On a spreader's control plate, an adjustable stop decides how far the flow lever opens. Design the block that the lever runs against.

The plate is 3 mm thick, with a curved slot 5.6 mm wide at 52 mm radius about the lever's pivot. An M5 × 20 carriage bolt comes through from behind; its 5 mm square neck is 3.5 mm long. A wing nut, 6.5 mm high, clamps on top of the block. The lever is 4 mm thick and passes 2 mm above the plate. A scale lies on the plate 9 mm outside the slot's centreline, with marks 4 mm long plus rounded ends; leave it readable.

With 50 N at the knob, 110 mm from the pivot, the lever presses with 106 N and the block must stay put. A 150 N shove brings 317 N; then it may slide, but not break. Salt, wet, gloved fingers. We make 20,000 machines a year, with one each.

A round block works at every point of the curved slot, because the lever always meets the same flank and the block need not be turned to face it. I make it 14 mm across: its edge, 7 mm from the slot's centreline, just reaches the scale's marks and leaves their length clear.

The lever passes from 2 to 6 mm above the plate. At 8 mm high the block covers the lever's whole edge and lifts the wing nut clear of it. Plate, block and nut add up to 17.5 mm, within the bolt's 20 mm.

The bolt's square neck stands 0.5 mm proud of the plate. A counterbore 8 mm wide and 1.5 mm deep clears it, so the block bears on the plate and is truly clamped.

PA6 takes the lever's knocks without chipping its plating or rusting. It is a simple moulding, parted at the face that bears on the plate. Friction alone holds it, to be tested at 106 N.

CAD program (FreeCAD, mm):

```python
"""Rate stop."""

import FreeCAD as App
import Part
from FreeCAD import Vector

STOP_D = 14
STOP_L = 8

corners = [(4, 0), (STOP_D / 2, 0), (STOP_D / 2 - 0.08, STOP_L), (2.7, STOP_L), (2.8, 1.5), (4, 1.5)]

points = [Vector(x, 0, z) for x, z in corners]
profile = Part.Face(Part.makePolygon(points + [points[0]]))
solid = profile.revolve(Vector(0, 0, 0), Vector(0, 0, 1), 360)

top_edges = [e for e in solid.Edges if e.BoundBox.ZMin > STOP_L - 0.01]
outer_edge = max(top_edges, key=lambda e: e.Length)
solid = solid.makeFillet(0.5, [outer_edge])

result = solid
Part.show(result)
```
